A toy snail has a glowing blue chest, lit from behind by one 3 mm LED. Design the window.

Origin on the floor in the centre plane; x forward, z up. The window closes the front of the body, whose two halves meet at y = 0. The front skin lies near x 77.5. Below turns a steering drum, top z 10, its hood reaching x 72.5, z 15.6. Above, the neck opening begins at z 42.6. Behind, the gearbox reaches x 69.8 within y ±11.4; beside it there is room back to x 64.

The LED lies along x at z 24. The rear of its 3.8 mm flange is at x 73.2 and the tip of its dome at 78.4. It goes in from behind and must stay put. A child may pull at the window with 90 N. 200,000 a year.

The window must pass light and must not splinter in a drop, so it is tinted polycarbonate, moulded 1.4 mm thick. Its back edge is at x 69.9, just clear of the gearbox.

It has no screws. Two ears, 1.2 mm thick, sit high on the back edge. Lower down the side walls run back to x 65.2 beside the gearbox and turn outward as hooks 1.4 mm thick. The body halves close round all four. Their sections add up to 2 × (1.2 × 4) + 2 × (1.4 × 5.1) = 24 mm², so a 90 N pull gives 3.8 MPa of shear if they share it evenly.

A 5.3 mm boss with a 3.06 mm bore holds the LED, whose flange stops on the boss's rear face and is glued there. Seven upright flutes, 0.8 wide and 0.3 deep, break up the front. The foot ends at z 12, above the drum, and is open, so that the hood can turn inside it.

The part in FreeCAD (millimetres):

```python
"""Chest lens."""

import math
import FreeCAD as App
import Part
from FreeCAD import Vector

RIB = 1.2
DRAFT = 1.0
RIB_DRAFT = 0.6
TAPER = math.tan(math.radians(DRAFT))
CHEST_ROUND = 18
SWIRL_DEEP = 0.3
LENS_ROWS = [(9, 74.5, 19), (13, 77.9, 20.6), (18, 79.8, 21.1), (26, 80.2, 21.1), (33, 79.4, 20.9), (40, 77.5, 20.2)]
LENS_ARCH = [(16.6, 11.9), (15.6, 20), (13.9, 30), (11, 35.2), (5.7, 37.1), (0, 37.4)]
LENS_BACK, LENS_WALL, LENS_FLUTES = 69.9, 1.4, (-9, -6, -3, 0, 3, 6, 9)
LENS_EAR = (10, 14, 32.6, 36.6)  # y and z
LENS_HOOK, LENS_ARM_Y = (65.2, 66.6, 17.4, 16.1, 21.2), 13.7  # at the foot: x from and to, outer y, z from and to; the inside of its arm
CHEST_LED = (73.2, 24)


def cone(start, end, d, draft=RIB_DRAFT):
    """A boss or core pin that is d across at start and widens toward end."""
    way = Vector(*end) - Vector(*start)
    return Part.makeCone(d / 2, d / 2 + way.Length * math.tan(math.radians(draft)), way.Length, Vector(*start), way)


def rib(xs, ys, zs, along="Y", draft=RIB_DRAFT):
    """A block between these limits that widens from the first to the second limit along one axis."""
    k, limits, ends = "XYZ".index(along), (xs, ys, zs), []
    for level, grow in zip(limits[k], (0, abs(limits[k][1] - limits[k][0]) * math.tan(math.radians(draft)))):
        (u0, u1), (v0, v1) = ((min(pair) - grow, max(pair) + grow) for i, pair in enumerate(limits) if i != k)
        corners = ((u0, v0), (u1, v0), (u1, v1), (u0, v1), (u0, v0))
        ends.append(Part.makePolygon([Vector(*corner[:k], level, *corner[k:]) for corner in corners]))
    return Part.makeLoft(ends, True, True)


def block(xs, ys, zs):
    sizes = [max(pair) - min(pair) for pair in (xs, ys, zs)]
    return Part.makeBox(*sizes, Vector(min(xs), min(ys), min(zs)))


def eased(rows, count):
    """Rows at even steps, on curves that pass through the given ones and never overshoot them."""
    steps = [math.hypot(b[0] - a[0], max(abs(v - u) for u, v in zip(a[1:], b[1:]))) for a, b in zip(rows, rows[1:])]
    rates = [[(v - u) / h for u, v in zip(a, b)] for a, b, h in zip(rows, rows[1:], steps)]
    slopes = [rates[0], *([2 * p * q / (p + q) if p * q > 0 else 0 for p, q in zip(a, b)] for a, b in zip(rates, rates[1:])), rates[-1]]
    out = []
    for i in range(count):
        s, k = i * sum(steps) / (count - 1), 0
        while k < len(steps) - 1 and s > steps[k]:
            s, k = s - steps[k], k + 1
        t, h = s / steps[k], steps[k]
        out.append([(1 + 2 * t) * (1 - t) ** 2 * a + t * (1 - t) ** 2 * h * p + t * t * (3 - 2 * t) * b + t * t * (t - 1) * h * q for a, b, p, q in zip(rows[k], rows[k + 1], slopes[k], slopes[k + 1])])
    return out


def lean(rows, k, column):
    """The angle at which a column runs along the first one at row k."""
    a, b = rows[max(k - 1, 0)], rows[min(k + 1, len(rows) - 1)]
    return math.atan2(b[column] - a[column], b[0] - a[0])


def lens_form(inset=0.0):
    """The bulge of the chest lens as a solid, inset from its skin."""
    rows, plans = eased(LENS_ROWS, 10), []
    for k, (z, front, half) in enumerate(rows):
        back, front, half = front - CHEST_ROUND - 2, front - inset / math.cos(lean(rows, k, 1)), half - inset
        quarters = []
        for s in (1, -1):
            curve = Part.BezierCurve()
            curve.setPoles([Vector(back, s * half, z), Vector(back + 0.57 * (front - back), s * half, z), Vector(front, s * 0.57 * half, z), Vector(front, 0, z)])
            quarters.append(curve.toShape())
        plans.append(Part.Wire([*quarters, Part.makeLine(Vector(back, -half, z), Vector(back, half, z))]))
    return Part.makeLoft(plans, True, False, False, 8)


def lens_arch(inset, back):
    """The lens as seen from the front, drawn forward from x = back with draft; inset moves its sides and crown only."""
    ends = []
    for x in (back, 84):
        less, foot = inset + (x - LENS_BACK) * TAPER, LENS_ARCH[0][1]
        half = [(y * (1 - less / LENS_ARCH[2][0]), z - less * (z - foot) / (LENS_ARCH[-1][1] - foot)) for y, z in LENS_ARCH]
        arch = [Vector(x, y, z) for y, z in half] + [Vector(x, -y, z) for y, z in half[-2::-1]]
        feet = [Vector(x, s * (half[0][0] + 0.5), foot - 4) for s in (1, -1)]
        curve = Part.BSplineCurve()
        curve.interpolate(Points=[feet[0], *arch, feet[1]], Parameters=[-0.5, *(float(i) for i in range(len(arch))), len(arch) - 0.5])
        ends.append(Part.Wire([curve.toShape(), Part.makeLine(*feet)]))
    return Part.makeLoft(ends, True, True)


y0, y1, z0, z1 = LENS_EAR
foot, (led_x, led_z) = LENS_ARCH[0][1], CHEST_LED
flutes = Part.makeCompound([rib((LENS_BACK, 84), (y - 0.3, y + 0.3), (foot + 3, 34.5 - abs(y) / 3), "X") for y in LENS_FLUTES])
flutes = flutes.cut(lens_form(SWIRL_DEEP))

room = lens_form(LENS_WALL).common(lens_arch(LENS_WALL, LENS_BACK - 1))
room = room.cut(cone((led_x + 1, 0, led_z), (84, 0, led_z), 5.3))  # holds the LED

back, front, tip, low, high = LENS_HOOK
arms = [rib((back, 80), (s * LENS_ARM_Y, s * tip), (low, high), "X") for s in (1, -1)]
# the side walls run on backward, and turn out
hooks = Part.makeCompound(arms).common(lens_arch(0, back).fuse(block((back, front), (-30, 30), (0, 30))))
hooks = hooks.common(block((back - 1, LENS_BACK), (-30, 30), (0, 50)))

lens = lens_form().common(lens_arch(0, LENS_BACK))
for s in (1, -1):
    lens = lens.fuse(block((LENS_BACK, LENS_BACK + RIB), (s * y0, s * y1), (z0, z1)))
lens = lens.cut(room.cut(Part.makeCompound(arms)))
lens = lens.fuse(hooks).removeSplitter()
lens = lens.cut(flutes)
lens = lens.common(rib((84, back - 1), (-30, 30), (foot + 0.15, 50), "X"))
lens = lens.cut(cone((led_x + 5.4, 0, led_z), (led_x, 0, led_z), 3.06))

result = lens
Part.show(result)
```
